A steel can is stood on its cap and filled with liquid epoxy. Near the cap, a nut is welded inside each side wall at three points, and resin could run between these welds and out through the screw hole. A seal is needed round each nut.

Distances are from the nut's axis, or from the wall inward.

- Nut: hexagon, 11.1 mm across flats and 4.8 mm high. A protective cap on the screw's end, 9 mm across, stands on it and reaches 12.8 mm from the wall.
- An existing bead seals the cap's seam. It is 6 mm high on the wall, and its edge passes 4 mm from the axis, on the cap's side. A corner of the nut reaches about 2.4 mm into it, and the new seal must join it on both sides.
- The core's flank, 10.5 mm from the wall, begins 6.5 mm from the axis on the side away from the cap.
- Pressure: 219 mm of resin. It is 75% sand by weight, which makes it about 2000 kg/m3: 2000 x 9.81 x 0.219 = 4.3 kPa.
- 4,000 a year, two per can.

The seam's bead covers only the nut's edge toward the cap. This seal goes round the nut's other side, so that the whole edge is covered.

It is a dab of silicone sealant from a gun. Silicone sticks to the wall and to the nut, and fills the gap under the nut's edge whatever its shape, which a cut gasket wouldn't.

The dab is a disc of 19 mm, cut off straight 4 mm from the axis, where it meets the bead. With the nut inside it, that makes a horseshoe whose two ends run into the bead. Over the nut's corners it is still about 3 mm wide, ample for 4.3 kPa.

At 6 mm it is as high as the bead, so the two join over their full height. It also laps 1.2 mm over the top of the nut and closes round the screw's protective cap. The core's flank clears it by 4.5 mm.

The model, in CadQuery:

```python
"""Nut seal. Carries the seam seal round a cap screw's nut, whose three welds would let resin by."""

import cadquery as cq

SHEET = 1.5
CAP_SCREW_X = 11  # from the cap's face
WELD_NUT_H = 4.8
THREAD_CAP_D = 9
THREAD_CAP_L = 8
SEAL_W, SEAL_T, NUT_SEAL_D = 6, 5.5, 19  # rounded beads that seal by adhering, drawn square
NUT_AF = 11.1
NUT_CROWN_D = 11
NUT_CHAMFER = 1


def capped_nut():
    """The room that a cap screw's weld nut and thread cap take."""
    cap = cq.Workplane("XY").circle(THREAD_CAP_D / 2).extrude(WELD_NUT_H + THREAD_CAP_L)
    return hexagon(WELD_NUT_H).union(cap)


def hexagon(height):
    """7/16 in across flats, with chamfered corners."""
    prism = (
        cq.Workplane("XY")
        .polygon(6, NUT_AF, circumscribed=True)
        .extrude(height)
        .rotate((0, 0, 0), (0, 0, 1), 30)
    )
    return (
        cq.Workplane("XY")
        .circle(NUT_CROWN_D / 2 + NUT_CHAMFER)
        .extrude(height)
        .edges("%CIRCLE")
        .chamfer(NUT_CHAMFER)
        .intersect(prism)
    )


result = (
    cq.Workplane("XY")
    .circle(NUT_SEAL_D / 2)
    .extrude(SEAL_W)
    .intersect(
        cq.Workplane("XY", origin=(0, -(CAP_SCREW_X - SHEET - SEAL_T), 0))
        .box(2 * NUT_SEAL_D, NUT_SEAL_D, SEAL_W, centered=(True, False, False))
    )
    .cut(capped_nut())
)
```
